At the foot of a porcelain post, this bracket carries a 100 A fuse tube on its hinge, the lower contact leaves and the lower terminal. Datum: the post's axis and the face that bears on the post's 3 mm cushion. The tube's trunnions are 12 mm in diameter and 53 mm over their ends, on an axis 105 mm out and 17.5 mm below; the collar between them is 41 mm wide. They must drop in and lift out from above, guided by a stick from the ground. The leaves are screwed to the datum face with two M4 screws 14 mm apart, 57.3 mm out. A rubber buffer with an 8 mm stem, 25 mm below, backs on a face 38 mm out and takes a peak of about 780 N from the falling tube. An M12 stud stands on the axis, in a cement pocket 32 mm wide at its mouth and 40 mm deep. Yearly need: 20,000.

Two hooked cheeks, a deck and a cross wall in one conducting, rustproof piece mean a brass investment casting, with only the screw holes machined.

The cheeks stand 43 mm apart, 1 mm clear of the collar on each side. Their top 10 mm flares out by 1.5 mm a side to lead the tube in. The hooks are plain slots, open upwards and 12.6 mm wide at the bottom, so the trunnions have 0.6 mm of play and lift straight out. The inner horns rise 2.5 mm higher than the outer lips, as a backstop when the tube is pushed in.

Cheeks are 4 mm thick, with a bead 1.5 mm proud round the rim and a window cut through. The deck is 6 mm. A 6 mm cross wall holds the buffer's stem and ties the cheeks together. A 20 mm square spigot, 24 mm long, keys into the cement.

CAD program (CadQuery, mm):

```python
"""Hinge bracket. Z points up; the origin is on the post's axis, 44 mm below the face that bears on the cushion."""

import math

import cadquery as cq

POST_Z = 47
SPIGOT_W, SPIGOT_R, SPIGOT_L = 20, 3, 24
CUSHION_T = 3
BLEND, SMALL_BLEND = 1, 0.6  # corners of the castings
STUD_HOLE = 13
LOWER_FOOT, LOWER_ROOT, LOWER_SLANT = 7.5, 65, 13.5
LEAF_T = (0.6, 0.6, 0.7)
LEAF_R = 3.2
KNEE = 40
LEG = 14.5
SCREW_Y = 7
SCREW_D = 4
HINGE_X, HINGE_Z, TRUNNION_D, HOOK_PLAY = 105, 26.5, 12, 0.6
DECK_Z, DECK_T, DECK_L = POST_Z - CUSHION_T, 6, 67
CHEEK_GAP, CHEEK_T, RIB_T, RIM_W = 43, 4, 1.5, 3
CHEEK_R = 3
FLARE, FLARE_L = 1.5, 10  # leads the carrier in between the cheeks
CHEEK_RIM = ((18, DECK_Z - DECK_T), (24, 21), (39, 6.5), (69, 3), (104, 8), (121, 20), (126.5, 38), (123.5, 59.5))
HOOK_TOP, HOOK_MOUTH, HORN_TOP, HORN_X, HORN_FOOT = 62.5, 114, 65, 93.5, 83
WINDOW = ((46.5, 16), (88.5, 16), (88.5, 36.5), (64, 36.5))
WALL_X, WALL_Z = (32, 38), 11  # cross wall behind the buffer
STEM_Z = 19
STEM_D = 8
LOWER_FACE = -13


def polar(length, angle):
    return cq.Vector(length * math.cos(math.radians(angle)), length * math.sin(math.radians(angle)))


def line_end(moves, thick, start, heading=0):
    """The end of the middle of a bent strip: numbers are straights, pairs are (angle, inner radius)."""
    for move in moves:
        if isinstance(move, tuple):
            radius = math.copysign(move[1] + thick / 2, move[0])
            start = start + polar(radius, heading + 90) - polar(radius, heading + move[0] + 90)
            heading += move[0]
        else:
            start = start + polar(move, heading)
    return start


def crown():
    """The centre of the contact's crown, from its screws."""
    moves = (2 * LOWER_FOOT, (LOWER_ROOT, LEAF_R + sum(LEAF_T[1:])), LOWER_SLANT, (-KNEE, LEAF_R), LEG)
    end = line_end(moves, LEAF_T[0], cq.Vector(-LOWER_FOOT, LEAF_T[0] / 2))
    return end + polar(LEAF_R + LEAF_T[0] / 2, LOWER_ROOT - KNEE + 90)


def near(body, point):
    """The edge of the body that passes closest to the point."""
    vertex = cq.Vertex.makeVertex(*point)
    return min(body.edges().vals(), key=lambda edge: edge.distance(vertex))


CROWN_R = LEAF_R + LEAF_T[0]
LOWER_SCREW_X = HINGE_X + LOWER_FACE - CROWN_R - crown().x

half, hook, under = CHEEK_GAP / 2, (TRUNNION_D + HOOK_PLAY) / 2, DECK_Z - DECK_T
inner_plane = cq.Plane.named("XZ", (0, -half, 0))
outer_plane = cq.Plane.named("XZ", (0, -half - CHEEK_T, 0))

# the arc from the deck into the horn leaves the deck tangentially
rise_x, rise_z = HORN_X - 4 - HORN_FOOT, 5
rise_r = (rise_x**2 + rise_z**2) / (2 * rise_z)
rise_a = math.atan2(rise_z, rise_x)
rise_mid = (HORN_FOOT + rise_r * math.sin(rise_a), DECK_Z + rise_r * (1 - math.cos(rise_a)))

# the rounded corner between the rim and the top of the hook
up = cq.Vector(0, 0, 1)
rim = cq.Edge.makeSpline([cq.Vector(x, z) for x, z in CHEEK_RIM])
corner = cq.Vector(*CHEEK_RIM[-1])
top_inward = up.cross((cq.Vector(HOOK_MOUTH, HOOK_TOP) - corner).normalized())


def corner_centre(d):
    """The centre of an arc that touches the rim from inside at the fraction d of its length."""
    return rim.positionAt(d) + up.cross(rim.tangentAt(d)) * CHEEK_R


low, high = 0.9, 1.0
for _ in range(50):
    middle = (low + high) / 2
    if (corner_centre(middle) - corner).dot(top_inward) > CHEEK_R:
        low = middle
    else:
        high = middle
centre = corner_centre(low)
cheek_rim = rim.trim(rim.paramAt(0), rim.paramAt(low))
arc_start = cheek_rim.endPoint()
arc_end = centre - top_inward * CHEEK_R
arc_mid = centre + (arc_start + arc_end - centre * 2).normalized() * CHEEK_R

profile = (
    cq.Workplane("XY")
    .moveTo(arc_start.x, arc_start.y)
    .threePointArc((arc_mid.x, arc_mid.y), (arc_end.x, arc_end.y))
    .lineTo(HOOK_MOUTH, HOOK_TOP)
    .lineTo(HINGE_X + hook, under)
    .lineTo(HINGE_X + hook, HINGE_Z)
    .threePointArc((HINGE_X, HINGE_Z - hook), (HINGE_X - hook, HINGE_Z))
    .lineTo(HINGE_X - hook, HORN_TOP)
    .lineTo(HORN_X, HORN_TOP)
    .lineTo(HORN_X - 4, DECK_Z + rise_z)
    .threePointArc(rise_mid, (HORN_FOOT, DECK_Z))
    .lineTo(CHEEK_RIM[0][0], DECK_Z)
    .lineTo(*CHEEK_RIM[0])
    .wire()
)
cheek_wire = cq.Wire.assembleEdges([cheek_rim, *profile.val().Edges()])
mouth = cq.selectors.BoxSelector((HOOK_MOUTH - 1, HOOK_TOP - 1, -1), (HOOK_MOUTH + 1, HOOK_TOP + 1, 1))
cheek = cq.Sketch().face(cheek_wire).vertices(mouth).fillet(CHEEK_R).reset()
window = cq.Sketch().polygon([*WINDOW, WINDOW[0]]).vertices().fillet(CHEEK_R).reset()

plate = (
    cq.Workplane(inner_plane)
    .placeSketch(cheek)
    .extrude(CHEEK_T)
    .cut(cq.Workplane(inner_plane).placeSketch(window).extrude(CHEEK_T))
)

# rib along the top, rising into the horn, and bead round the rim
rib = (
    cq.Workplane(outer_plane)
    .polyline([(0, under), (HORN_X, under), (HINGE_X - hook - 2, HORN_TOP), (0, HORN_TOP)])
    .close()
    .extrude(RIB_T)
)
lip = [rim.positionAt(i / 80) + up.cross(rim.tangentAt(i / 80)) * RIM_W for i in range(81)]
lip_end = lip[-1] + rim.tangentAt(1) * RIM_W
bead = (
    cq.Workplane(outer_plane)
    .moveTo(lip[0].x, lip[0].y)
    .spline([(p.x, p.y) for p in lip[1:]], includeCurrent=True)
    .lineTo(lip_end.x, lip_end.y)
    .lineTo(130, lip_end.y)
    .lineTo(130, 0)
    .lineTo(0, 0)
    .lineTo(0, DECK_Z)
    .close()
    .extrude(RIB_T)
)
raised = cq.Workplane(outer_plane).placeSketch(cheek).extrude(RIB_T).intersect(rib.union(bead))

side = plate.union(raised)
side = side.newObject([near(side, (WINDOW[3][0], -half - CHEEK_T, WINDOW[0][1]))]).fillet(BLEND)

deck = (
    cq.Workplane("XY", origin=(0, 0, under))
    .circle(half + CHEEK_T + RIB_T)
    .extrude(DECK_T)
    .union(
        cq.Workplane("XY", origin=(0, 0, under))
        .box(DECK_L, CHEEK_GAP + 2 * (CHEEK_T + RIB_T), DECK_T, centered=(False, True, False))
    )
)
flare = (
    cq.Workplane("YZ")
    .polyline([
        (-half, HORN_TOP - FLARE_L),
        (half, HORN_TOP - FLARE_L),
        (half + FLARE, HORN_TOP),
        (-half - FLARE, HORN_TOP),
    ])
    .close()
    .extrude(2 * HINGE_X)
)
wall = (
    cq.Workplane("YZ", origin=(WALL_X[0], 0, 0))
    .polyline([(-half, WALL_Z), (half, WALL_Z), (half, under), (-half, under)])
    .close()
    .moveTo(0, STEM_Z)
    .circle(STEM_D / 2)
    .extrude(WALL_X[1] - WALL_X[0])
)
spigot = (
    cq.Workplane("XY", origin=(0, 0, DECK_Z))
    .rect(SPIGOT_W, SPIGOT_W)
    .extrude(SPIGOT_L)
    .edges("|Z")
    .fillet(SPIGOT_R)
)
body = side.union(side.mirror("XZ")).union(deck).cut(flare).union(wall).union(spigot)

roots = [(x + way * 5, side_y * half, under) for x, way in zip(WALL_X, (-1, 1)) for side_y in (1, -1)]
roots += [(x, y, z) for x in WALL_X for y, z in ((0, under), (half, HINGE_Z), (-half, HINGE_Z))]
roots.append((SPIGOT_W / 2, 0, DECK_Z))
body = body.newObject([near(body, root) for root in roots]).fillet(SMALL_BLEND)

stud_hole = cq.Workplane("XY").circle(STUD_HOLE / 2).extrude(100)
screw_holes = (
    cq.Workplane("XY", origin=(0, 0, under))
    .pushPoints([(LOWER_SCREW_X, -SCREW_Y), (LOWER_SCREW_X, SCREW_Y)])
    .circle(SCREW_D / 2)
    .extrude(DECK_T)
)

result = body.cut(stud_hole).cut(screw_holes)
```
